Two plates, one on each face, clamp the upper yoke of a 55 kg furnace transformer and give a hoist something to hook into. The yoke is 240 mm long and 40 mm high, with M8 bolts in 10.5 mm insulating sleeves along its centre line, 100 mm to each side of the middle; the coil's insulation juts out from 2 mm below the yoke, and a deck lies 57 mm above it. The hooks need 20 mm openings and may pull on only two of them, and one plate also carries a fuse block 76 mm wide and 40 mm high on two M4 × 8 screws 66 mm apart, through a 3 mm foot; both plates should be alike, 600 a year, for a dry indoor base.

Clamp, lifting eye and fuse carrier fit in one flat piece, 240 × 75 mm, laser-cut from 3 mm DC01 sheet and zinc-plated. Its lower edge is level with the yoke's, because the coil starts 2 mm below. Its upper edge stands 35 mm above the core and leaves 22 mm to the deck.

- **Lifting:** the two 20 mm holes are centred 15 mm above the core, so a hook passes behind the plate freely. If two hooks carry everything, each takes 55 × 9.81 / 2 = 270 N. The 10 mm of metal over the hole shears on two 10 × 3 mm faces, at 4.5 MPa.
- **Fuses:** the M4 threads lie 10 mm above the core's top. The screws come 2 mm through the plate, and lower down they would press on the core's sheets. The block ends 22 mm from the lifting holes.
- **Core bolts:** 11 mm holes let the insulating sleeves through.

The part in build123d (millimetres):

```python
"""Yoke plate. Clamps the upper yoke, takes the hoist's hooks and carries the voltmeter's fuses."""

from build123d import *

SIDES = (-1, 1)
THICK = 2
TONGUE = 80
CORE_BOLT_X = 100
LIMB = TONGUE / 2
ANGLE_T = 3
CORE_HOLE = 11
YOKE_H = 75
LIFTING_HOLE = 20
LIFTING_ATS = [(-70, 35), (70, 35)]
FUSES_UP = 30
FUSES_SCREWS = 66


def grid(x_pitch, y_pitch, columns=2, rows=2):
    return [((i - (columns - 1) / 2) * x_pitch, (j - (rows - 1) / 2) * y_pitch) for i in range(columns) for j in range(rows)]


FUSES_HOLES = [(s * FUSES_SCREWS / 2, FUSES_UP) for s in SIDES]


def holes(place, points, d, reach=THICK):
    """Holes in the piece being built, at points of a plane and reach deep to both sides of it."""
    with Locations(*[place * Pos(*point) for point in points]):
        Cylinder(d / 2, 2 * reach, mode=Mode.SUBTRACT)


def plate(width, height, t, radius=0, bore=0):
    with BuildPart() as flat:
        with BuildSketch():
            RectangleRounded(width, height, radius) if radius else Rectangle(width, height)
            if bore:
                Circle(bore / 2, mode=Mode.SUBTRACT)
        extrude(amount=t)
    return flat.part


with BuildPart() as yoke:
    with Locations((0, (YOKE_H - LIMB) / 2)):
        add(plate(3 * TONGUE, YOKE_H, ANGLE_T, 4))
    holes(Pos(), grid(2 * CORE_BOLT_X, 0, 2, 1), CORE_HOLE, ANGLE_T)
    holes(Pos(), LIFTING_ATS, LIFTING_HOLE, ANGLE_T)
    holes(Pos(), FUSES_HOLES, 4, ANGLE_T)

result = yoke.part
```
